Under the sink, this piece grips a faucet's threaded shank and gives two screws something to push from, so that they press a washer up against the counter.

- Shank: M33 x 1.5.
- Washer: steel, 3 mm thick, 33.6 mm inside and 56 mm outside, centred on the shank.
- The counter's hole is up to 38 mm across and can sit 2.5 mm off the shank's axis. The screws should push where the counter backs the washer.
- Screws: two M5, opposite each other, turned from below with a screwdriver; up to 1 kN each.
- The fitter runs the nut up by hand, lying on his back.
- Damp cabinet; never seen.
- 50,000 a year.

The off-centre hole reaches 19 + 2.5 = 21.5 mm from the shank's axis and the washer ends at 28 mm. The screws go at 22.5 mm, so their axes stay over solid counter.

A 40 mm disc with two rounded ears, 10.5 mm wide, holds both screws and gives the fingers a grip. It is 9 mm high, six turns of the shank's thread. If one ear's width alone carries 1 kN from the thread's edge, 6 mm away, the stress is 6,000 / 142 mm³ = 42 MPa, which die-cast zinc bears easily.

Casting gives the outline and cored holes cheaply at this volume. The sides have draft, 1.5 degrees on the ears. Boring and all three threads follow in one set-up, which keeps the screws parallel to the shank.

The model, in FreeCAD:

```python
"""Mounting nut."""

import math

import FreeCAD as App
import Part
from FreeCAD import Vector

SHANK_THREAD = 33
NUT_HEIGHT = 9
NUT_D = 40
SCREW_SPAN = 45

Z_AXIS = Vector(0, 0, 1)

# a round core with two screw ears
core = Part.makeCone(NUT_D / 2, (NUT_D - 0.5) / 2, NUT_HEIGHT)

ear_r = 10.5 / 2
ear_top_r = ear_r - NUT_HEIGHT * math.tan(math.radians(1.5))
x = -SCREW_SPAN / 2
profile = Part.makePolygon([
    Vector(x, -ear_r, 0),
    Vector(x, ear_r, 0),
    Vector(x, ear_top_r, NUT_HEIGHT),
    Vector(x, -ear_top_r, NUT_HEIGHT),
    Vector(x, -ear_r, 0),
])
bar = Part.Face(profile).extrude(Vector(SCREW_SPAN, 0, 0))
ear_end = Part.makeCone(
    ear_r, ear_top_r, NUT_HEIGHT, Vector(0, SCREW_SPAN / 2, 0), Z_AXIS, 180
)
ears = bar.multiFuse([
    ear_end.rotated(Vector(0, 0, 0), Z_AXIS, -90),
    ear_end.rotated(Vector(0, 0, 0), Z_AXIS, 90),
]).removeSplitter()
nut = core.fuse(ears).removeSplitter()

# the upright corners where the ears meet the core
corners = [
    e for e in nut.Edges
    if e.BoundBox.ZLength > 1 and abs(e.CenterOfMass.x) < SCREW_SPAN / 2 - 1
]
nut = nut.makeFillet(2, corners)

nut = nut.cut(Part.makeCylinder(SHANK_THREAD / 2, NUT_HEIGHT + 2, Vector(0, 0, -1)))
for x in (-SCREW_SPAN / 2, SCREW_SPAN / 2):
    nut = nut.cut(Part.makeCylinder(5 / 2, NUT_HEIGHT + 2, Vector(x, 0, -1)))

result = nut
Part.show(result)
```
